A plate held at 37 °C sits over an aluminium camera block that stays between about 23 and 36 °C, and a spacer has to keep the heat in the plate. Both neighbours are 30 x 42 mm with 2 mm corners and are drawn together by four M2 screws at (±11.5, ±17.5) from the optical axis. Under the plate hang a heater ring of 22 mm diameter, a thermostat 13.5 x 5.4 x 2.4 mm centred at y = 14.4, and a sensor film 8 x 3.6 mm centred at y = -14. Their leads come up from grooves in the block at x = ±7.5, which run from y = 11.5 to the edge. The camera and a slanted lamp look through the middle. A chip presses the plate down with 18 N. 100 a year are needed.

The spacer should touch as little as possible and conduct badly, so it is a frame, laser-cut from 3 mm acetal sheet. The thermostat sets the thickness: it is 2.4 mm high, which leaves 0.6 mm of air over the block.

One opening serves all the parts under the plate. It is 17.4 mm wide and 36 long, for thermostat, sensor and leads, and widens to a 23 mm circle for the heater. That leaves 3 mm of frame at the ends and 3.5 beside the circle, with the screw holes in the solid corners.

About 555 mm² of acetal remains, so the frame passes 0.3 W/mK x 555 mm² / 3 mm = 0.06 W/K, or under 1 W at the coldest. The 18 N are nothing on that area. The four metal screws still bridge the gap, so the real loss has to be measured.

CAD program (CadQuery, mm):

```python
"""Insulator."""

import cadquery as cq


def corners(x, y, about=(0, 0)):
    return [(about[0] + i * x, about[1] + j * y) for i in (-1, 1) for j in (-1, 1)]


BLOCK, BLOCK_ROUND = (30, 42, 22), 2
STAGE_SCREWS = corners(11.5, 17.5)
LEAD_SLOT_X = 7.5
INSULATOR_T = 3
HEATER_D = (14, 22)
CLEAR = {1.6: 1.8, 2: 2.4, 3: 3.4}

lead_slot = (
    cq.Workplane("XY")
    .rect(2 * (LEAD_SLOT_X + 1.2), BLOCK[1] - 6)
    .extrude(INSULATOR_T)
    .edges("|Z")
    .fillet(1.5)
)

frame = (
    cq.Workplane("XY")
    .rect(BLOCK[0], BLOCK[1])
    .extrude(INSULATOR_T)
    .edges("|Z")
    .fillet(BLOCK_ROUND)
    .cut(lead_slot)
    .faces(">Z")
    .workplane(origin=(0, 0, INSULATOR_T))
    .hole(HEATER_D[1] + 1)
    .pushPoints(STAGE_SCREWS)
    .hole(CLEAR[2])
)

result = frame
```
